On a toy robot that leans from the waist, the chest would rock on the spine unless something tied its lower end to the lean pivot. This part does that.

Datum: the lean axis, which runs front to back, and the plane of the chest's flat back.
- The part hangs behind the chest from two 8.9 mm screws, 32 mm above the axis and 16 mm to each side. The 2.9 mm chest, the part and a 6 mm nut share 17 mm of screw.
- The pivot's own screw, 8.9 mm thick, lies on the lean axis and ends 0.7 mm in front of the chest's back plane. The chest itself ends 16.5 mm above the axis. Its back is flat to 23 mm each side of the middle, then curves rearward at a radius of 16.1 mm.
- Another screw's head stands below: 15.6 mm across, its top 11 mm under the axis, its centre 8.3 mm behind the chest's back plane. The part must swing at least 10° each way above it.

It carries less than 1 N. Children handle it, so it should be soft with rounded edges. Yearly need: 100,000.

A flat plate in LDPE is enough for less than 1 N. It measures 52 × 52 mm with 10 mm corners and is 2.5 mm thick, so chest, plate and nut leave plenty of the 17 mm screw.

Two rows of three 9.6 mm holes, 16 mm apart in the row and 32 mm between rows, cover all three fixings. The outer holes of the upper row take the chest's screws, and the lower middle hole fits over the end of the pivot screw. The other three stay free.

The lower edge is 10 mm below the lean axis, so it clears the screw head by about 1 mm when upright. It meets that head at about 15° of lean, past the 10° asked.

Rings 0.3 mm high surround the holes on the chest's side. The plate reaches 3 mm past the chest's flat on each side, and the rings keep it about 0.15 mm clear of the curve there. Edges are rounded to 0.8 mm. A plain two-plate mould is gated in the top edge, which the chest hides.

CAD program (CadQuery, mm):

```python
"""Waist plate. Two rows of three holes, about z = 0; the upper row lies behind the chest.
Origin in the plate's middle, +y up, +z toward the chest. The lean axis is parallel to z through x = 0, y = -16;
the chest's flat back lies at z = 1.55."""

import cadquery as cq

PITCH = 32
HOLE_D = 9.6
HOLE_LEAD = 0.4
STRIP_EDGE_R = 0.8
WAIST_T = 2.5
WAIST_MARGIN = 10
WAIST_RING_D, WAIST_RING_H = 14.6, 0.3

plate = (
    cq.Workplane("XY")
    .box(PITCH + 2 * WAIST_MARGIN, PITCH + 2 * WAIST_MARGIN, WAIST_T)
    .edges("|Z")
    .fillet(WAIST_MARGIN)
    .faces("|Z")
    .edges()
    .fillet(STRIP_EDGE_R)
)
rings = (
    cq.Workplane("XY", origin=(0, 0, WAIST_T / 2))
    .rarray(PITCH / 2, PITCH, 3, 2)
    .circle(WAIST_RING_D / 2)
    .extrude(WAIST_RING_H, taper=30)
)
holes = (
    cq.Workplane("XY")
    .rarray(PITCH / 2, PITCH, 3, 2)
    .circle(HOLE_D / 2)
    .extrude(WAIST_T, both=True)
)
plate = plate.union(rings).cut(holes)
plate = (
    plate.edges("%CIRCLE")
    .filter(lambda e: abs(e.radius() - HOLE_D / 2) < 0.01)
    .chamfer(HOLE_LEAD)
)

result = plate
```
